Two fanless computers of 0.95 and 0.85 kg, giving off up to 25 and 15 W, and a control board have to stand upright on the back of two posts inside an indoor robot. With x from the centre line and z from the floor, the posts' slots run at x ±110 and take M5 nuts, rails cross them up to z 460 and from z 980; the computers sit at (±85, 740) on M4 screws at ±67 and ±45 mm from their middles, and the board at (-30, 545) on M3 screws at ±60 and ±35. Cable bundles need holding at (-131, 520), (-153, 545), (60, 560), (152, 650), (0, 668) and (0, 900), and the yearly need is 200.

With everything on one face, a flat sheet is enough and needs no bend. I take 2 mm aluminium, because the computers have no fans and their feet can pass heat into it.

The sheet is 336 × 350 mm, centred at z 650. That covers both computers side by side with the board below, and stays 15 mm above the lower rail. One bundle is held far higher, at z 900, so a tongue 40 mm wide rises to z 914 and spares a taller sheet.

Four 5.5 mm holes at x ±110, z 487 and 813, meet the posts' slots. The computers' eight holes take pressed-in M4 nuts and the board's four take pressed-in standoffs, so every screw goes in from behind. Each bundle gets a pair of slots, 3 × 8 mm and 12 mm apart, for a cable tie. The computers' 18 N hang close to the posts, so strength doesn't set the thickness. At 200 a year the laser cuts all of this in one run, without a tool.

The part in build123d (millimetres):

```python
"""Electronics tray, drawn lying flat: X is the robot's x, Y its height z from the floor, and the face at Z = 0 looks back and carries the computers."""

from build123d import *

SIDES = (-1, 1)


def pair(x, y=0):
    return [(side * x, y) for side in SIDES]


def corners(x, y, centre=(0, 0)):
    return [(centre[0] + i * x, centre[1] + j * y) for j in SIDES for i in SIDES]


CLEAR = {2.5: 2.9, 3: 3.4, 4: 4.5, 5: 5.5, 6: 6.6}
CLINCH_HOLE = 5.4
STANDOFF_HOLE = 4.2
SHEET = 2
POST_X = 110
CONTROLLER_AT = (-30, 545)
CONTROLLER_HOLES = corners(60, 35)
TRAY = (336, 350, 10)
TRAY_Z = 650
TRAY_SCREWS = corners(POST_X, 163, (0, TRAY_Z))
COMPUTER_AT = pair(85, 740)
COMPUTER_SCREWS = corners(67, 45)
TRAY_TIES, TRAY_TONGUE = {"lidar": (-131, 520), "floor camera": (-153, 545), "supply": (60, 560), "servo": (152, 650), "head board": (0, 668), "head": (0, 900)}, (40, 130, 8)
TIE_SLOT, TIE_PITCH = (8, 3), 12


def holes(plane, points, d, depth):
    with Locations(*[plane.location * Pos(*point) for point in points]):
        Hole(d / 2, depth)


def window(plane, centres, size, depth):
    """Rounded openings: width, height and corner radius, or a slot of width and height."""
    with BuildSketch(plane) as sketch:
        with Locations(*centres):
            if len(size) == 3:
                RectangleRounded(*size)
            else:
                SlotOverall(max(size), min(size), rotation=90 * (size[1] > size[0]))
    extrude(sketch.sketch, depth, both=True, mode=Mode.SUBTRACT)


def tie_bridges(plane, centres, depth):
    """Two slots for a cable tie, round a bundle that runs along the plane's Y."""
    window(plane, shifted(pair(TIE_PITCH / 2), centres), TIE_SLOT[::-1], depth)


def shifted(points, centres):
    return [(x + u, y + v) for u, v in centres for x, y in points]


with BuildPart() as tray:
    with BuildSketch():
        with Locations((0, TRAY_Z)):
            RectangleRounded(*TRAY)
        with Locations((0, TRAY_TIES["head"][1] + 14)):
            RectangleRounded(*TRAY_TONGUE, align=(Align.CENTER, Align.MAX))
    extrude(amount=SHEET)
    holes(Plane.XY, TRAY_SCREWS, CLEAR[5], SHEET)
    holes(Plane.XY, shifted(COMPUTER_SCREWS, COMPUTER_AT), CLINCH_HOLE, SHEET)
    holes(Plane.XY, shifted(CONTROLLER_HOLES, [CONTROLLER_AT]), STANDOFF_HOLE, SHEET)
    tie_bridges(Plane.XY, TRAY_TIES.values(), SHEET)

result = tray.part
```
